- Closes the top of a robot's handle, over the end of its fan motor, and clamps a trim band to the handle's neck.
- Datum: the crest of the ledge inside the band. The ledge is about 2.5 mm wide, arched lengthwise to a radius of 420 mm, in an oval opening of about 96.6 x 48.5 mm. The band's top edge is 1.4 mm above the ledge.
- The neck offers two sockets, 6.4 mm across, at 34.5 mm either side of the middle and 10 mm below the datum. Screws of 2.9 x 9.5 mm come up through their 2 mm floors.
- The motor's terminals end 1 mm below the datum, halfway along the opening.
- The palm rests on it. Fingers pull on the neck, so the pull-off force bypasses this part.
- It is the most visible face of the product, outdoors and wet. 50,000 a year.

No screw may show on this face, so the fixing comes from below. The cap is a plain arched plate of ABS, 2 mm thick and about 96.2 x 48 mm, which leaves 0.2 to 0.25 mm in the band all round. The arch sets the ends lower in the two tapers, so a cap 0.2 mm longer would leave only 0.1 to 0.15 mm there, and moulding scatter of 0.15 mm in each length can close that. Resting on the ledge, the cap stands 0.6 mm proud of the band's edge.

With only 1 mm free above the motor's terminals, the underside has no ribs. Two bosses reach down to the neck's sockets. Each screw enters by 7.3 mm, and the cored hole is 8.6 mm deep. About 1.8 mm of plastic remains above the hole, so the screw cannot break through the face.

The bosses end 0.2 mm above the sockets' floors, so that the screws pull the plate onto the ledge. If they met the floors just as the plate meets the ledge, a boss that comes out 0.1 mm long would leave the band loose.

The bosses' walls are also about 2 mm thick at the root, as thick as the plate, where 1.2 mm is the usual limit against sink marks. With plain roots, and holes that end 0.6 mm lower, the thickest spot would be 2.7 mm and two dents would show on the face. So a groove 1.5 mm wide and 0.6 mm deep runs round each root, and the cored holes run on 1.3 mm past the screws' tips. The thickest spot is then 2.3 mm, and a fine grain on the face hides what is left.

The bosses taper from 6.2 to 5.9 mm and so find their sockets easily. The gate sits on the edge, where the band hides it.

CAD program (CadQuery, mm):

```python
"""Handle cap, face up. The datum, the crest of the band's ledge, is at z = 98."""

import math
import cadquery as cq

DRAFT = 1  # on the edge and the bosses
FINE_DRAFT = 0.6  # in cored holes
PILOT = 2.3
BOSS = 6
ARCH_R, OVAL_FULL = 420, 2.8
CAP_Z = 100
CAP_T = 2
CAP = (48.1, 24.1)  # with 0.2 mm or more of room in the band all round
CAP_SCREWS, CAP_BOSS_Z = [(-34.5, 0), (34.5, 0)], 88.2  # 0.2 mm above the sockets' floors, so that the plate meets the ledge first
GROOVE_W, GROOVE_H = 1.5, 0.6  # round the bosses' roots, against sink marks


def taper(height, draft=DRAFT):
    return abs(height) * math.tan(math.radians(draft))


def studs(places, d, z0, z1, draft=DRAFT):
    """Round bosses, or the pins of holes: d across at z0, narrowing toward z1."""
    height = abs(z1 - z0)
    way = cq.Vector(0, 0, 1 if z1 > z0 else -1)
    solids = [
        cq.Solid.makeCone(d / 2, d / 2 - taper(height, draft), height, cq.Vector(x, y, z0), way)
        for x, y in places
    ]
    return cq.Workplane(obj=cq.Compound.makeCompound(solids))


def oval(half_length, half_width, z):
    """The handle's outline."""
    points = []
    for k in range(32):
        angle = math.radians(k * 360 / 32)
        way_x, way_y = math.cos(angle), math.sin(angle)
        reach = (abs(way_x) ** OVAL_FULL + abs(way_y) ** OVAL_FULL) ** (-1 / OVAL_FULL)
        points.append(cq.Vector(half_length * reach * way_x, half_width * reach * way_y, z))
    return cq.Wire.assembleEdges([cq.Edge.makeSpline(points, periodic=True, parameters=list(range(33)))])


def oval_plug(size, z0, z1, draft=DRAFT):
    t = taper(z1 - z0, draft)
    plug = cq.Solid.makeLoft([oval(size[0], size[1], z0), oval(size[0] - t, size[1] - t, z1)], True)
    return cq.Workplane(obj=plug)


def under_arch(z, half=100):
    """All that lies under the handle's arch, whose top is at z."""
    edge = z - ARCH_R + math.sqrt(ARCH_R**2 - half**2)
    return (
        cq.Workplane("XZ")
        .moveTo(-half, edge)
        .threePointArc((0, z), (half, edge))
        .lineTo(half, 0)
        .lineTo(-half, 0)
        .close()
        .extrude(half, both=True)
    )


bosses = studs(CAP_SCREWS, BOSS + 0.3, CAP_Z, CAP_BOSS_Z).intersect(under_arch(CAP_Z - 1))

# drawn as full discs, whose middles the bosses fill again
grooves = studs(CAP_SCREWS, BOSS + 0.3 + 2 * GROOVE_W, CAP_Z - 5, CAP_Z).intersect(
    under_arch(CAP_Z - CAP_T + GROOVE_H)
)

cap = (
    oval_plug(CAP, 94, CAP_Z + 1)
    .intersect(under_arch(CAP_Z))
    .cut(under_arch(CAP_Z - CAP_T))
    .cut(grooves)
    .union(bosses)
    .cut(studs(CAP_SCREWS, PILOT, CAP_BOSS_Z - 0.1, CAP_BOSS_Z + 8.6, FINE_DRAFT))  # last, since they run on into the plate
)

result = cap
```
